- Top of an outrunner's rotor: joins magnet ring, shaft and propeller. 12,000 a year; heights in mm from the motor's mounting face.
- Shaft: 5.02 seat from 27.5 to 32.1, above a 7.8 collar.
- Propeller hub, 16 across, is clamped on top at 32.1.
- Steel ring: 37.1 outside, 33.9 bore, upper end at 25.5.
- Inside the ring are 14 magnets, each 20° wide and 1.2 thick, tops at 23.5. They need even spacing.
- Stator 31 across below 23.5; its coils reach 26 within radius 14.5.
- Torque 0.69 N m at up to 15,700 rpm. The coils need cooling air.

Turning keeps the ring, shaft and propeller faces on one axis. I choose 7075-T6 for strength at low rotating mass, with the openings milled and the surface anodised.

A 33.86 mm spigot centres the ring with room for glue. Its end carries 14 teeth, 1.5 mm wide and 1.5 mm high, which stand between the magnets with 0.1 mm of play, so the bell itself spaces them.

The hub is 4.6 mm thick and seats on the collar. Its 14 mm upper face drives the propeller. Six spokes 2.2 mm wide leave large windows over the coils. At the rim each takes 690 / 16 / 6 = 7 N, about 18 MPa in bending where it is only 2 mm deep. The underside slopes to clear the coils by about 0.6 mm.

The model, in build123d:

```python
"""Motor bell."""

import math
from build123d import *

MOTOR_D = 37.1
MOTOR_H = 32.1
STATOR_D = 31
STATOR_H = 15
STATOR_Z = 8.5
STATOR_TOP = STATOR_Z + STATOR_H
MAGNETS = 14
MAGNET_T = 1.2
AIR_GAP = 0.25
COMB_W, COMB_H = 1.5, 1.5  # teeth on the bell's spigot space the magnets, with 0.1 of play
COMB_Z = STATOR_TOP - COMB_H
RING_BORE = STATOR_D + 2 * (AIR_GAP + MAGNET_T)
RING_Z = 6.5
RING_H = 19
GLUE_PLAY = 0.04
BELL_RIM_Z, BELL_HUB_Z, BELL_BORE_D, SEAT_D = 27, 27.5, 32.2, 14
SPOKES, SPOKE_W, WINDOW_R, WINDOW_CORNER = 6, 2.2, (8, 16), 1.4
SHAFT_D = 5


def on_arm(angle, along, across=0.0):
    """The x and y of a point given along and across a line from the origin at this angle."""
    c, s = math.cos(math.radians(angle)), math.sin(math.radians(angle))
    return (along * c - across * s, along * s + across * c)


def outline(points, radius=0.0):
    """A polygon, with its corners rounded."""
    with BuildSketch(mode=Mode.PRIVATE) as sketch:
        area = sum(a[0] * b[1] - a[1] * b[0] for a, b in zip(points, [*points[1:], points[0]]))
        Polygon(*(points if area > 0 else points[::-1]), align=None)
        if radius:
            fillet(sketch.vertices(), radius)
    return sketch.sketch


BELL_TOP = [(SEAT_D / 2, MOTOR_H), (MOTOR_D / 2 - 0.5, BELL_RIM_Z + 0.4), (MOTOR_D / 2, BELL_RIM_Z - 0.1)]
BELL_UNDERSIDE = [(BELL_BORE_D / 2, COMB_Z), (BELL_BORE_D / 2, STATOR_TOP + 2.8), (WINDOW_R[0] + 1, BELL_HUB_Z)]


def bell_window():
    """One of the openings between the spokes."""
    with BuildSketch(mode=Mode.PRIVATE) as window:
        Circle(WINDOW_R[1])
        Circle(WINDOW_R[0], mode=Mode.SUBTRACT)
        apex = SPOKE_W / 2 / math.sin(math.pi / SPOKES)
        add(outline([(apex, 0), *((apex + x, y) for x, y in (on_arm(way * 180 / SPOKES, MOTOR_D) for way in (-1, 1)))]), mode=Mode.INTERSECT)
        fillet(window.vertices(), WINDOW_CORNER)
    return window.sketch


spigot, rim = (RING_BORE - GLUE_PLAY) / 2, RING_Z + RING_H
with BuildPart() as bell:
    with BuildSketch(Plane.XZ):
        add(outline([(SHAFT_D / 2, MOTOR_H), *BELL_TOP, (MOTOR_D / 2, rim), (spigot, rim), (spigot, COMB_Z + 0.3), (spigot - 0.3, COMB_Z), *BELL_UNDERSIDE, (SHAFT_D / 2 + 0.3, BELL_HUB_Z), (SHAFT_D / 2, BELL_HUB_Z + 0.3)]))
    revolve(axis=Axis.Z)
    with BuildSketch():
        with PolarLocations(0, SPOKES):
            add(bell_window())
    extrude(amount=MOTOR_H, mode=Mode.SUBTRACT)
    with BuildSketch(Plane.XY.offset(COMB_Z)):
        Circle(MOTOR_D / 2)
        with PolarLocations(spigot, MAGNETS):
            Rectangle(4, COMB_W, mode=Mode.SUBTRACT)
    extrude(amount=COMB_H, mode=Mode.SUBTRACT)

result = bell.part
```
